Two neighbouring valve casings of a cornet need a short air passage between them, with a bore of about 11.5 mm. The casings have parallel axes 25 mm apart, are 20 mm outside and have 17.0 mm running bores; each has a 12.6 mm port whose axis leaves the casing's axis 15° off the line that joins the two, both to the same side and at the same level. Nothing may stand into the running bores, where pistons slide with 0.03 mm of clearance, and the passage must hold moist breath at 0.15 bar and survive later soldering nearby; 6,000 are needed a year.

The two port axes meet 12.5/cos 15° = 12.9 mm from each casing's axis, so the passage has to turn 30° in very little length. I bend it from drawn brass C260 tube, 12.5 mm outside with a 0.5 mm wall. That gives the 11.5 mm bore and leaves 0.05 mm all round in the port for silver braze, which later soft soldering won't melt.

The bend has an 18 mm centreline radius. It takes 18 x tan 15° = 4.8 mm of each port axis and so begins 8.1 mm from the casing's axis, just inside the running bore. The air therefore follows one smooth arc from casing to casing, without a corner.

Both ends are coped to the 17 mm bore. The tube goes in a little long, and the overhang is cut away with the casings after brazing, so that the ends finish flush for the pistons.

The part in CadQuery (millimetres):

```python
"""Link knuckle."""

from math import cos, radians, sin
import cadquery as cq

TUBE = 12.5
WALL = 0.5
VALVE_PITCH = 25
CASING_BORE = 17
LINK_LEAN = 15
COPE = 5.5
KNUCKLE_R = 18
LINK_STRAIGHT = (VALVE_PITCH / 2 - KNUCKLE_R * sin(radians(LINK_LEAN))) / cos(radians(LINK_LEAN)) - COPE


def polar(radius, angle):
    return (radius * cos(radians(angle)), radius * sin(radians(angle)))


LINKED_CASINGS = [(0, 0), polar(VALVE_PITCH, LINK_LEAN)]

bend = radians(2 * LINK_LEAN)
centre_line = (
    cq.Workplane("XY")
    .moveTo(COPE, 0)
    .lineTo(COPE + LINK_STRAIGHT, 0)
    .tangentArcPoint((KNUCKLE_R * sin(bend), KNUCKLE_R * (1 - cos(bend))))
    .polarLine(LINK_STRAIGHT, 2 * LINK_LEAN)
)

tube = (
    cq.Workplane("YZ", origin=(COPE, 0, 0))
    .circle(TUBE / 2)
    .circle(TUBE / 2 - WALL)
    .sweep(centre_line)
)

casings = (
    cq.Workplane("XY")
    .pushPoints(LINKED_CASINGS)
    .circle(CASING_BORE / 2)
    .extrude(TUBE, both=True)
)

result = tube.cut(casings)
```
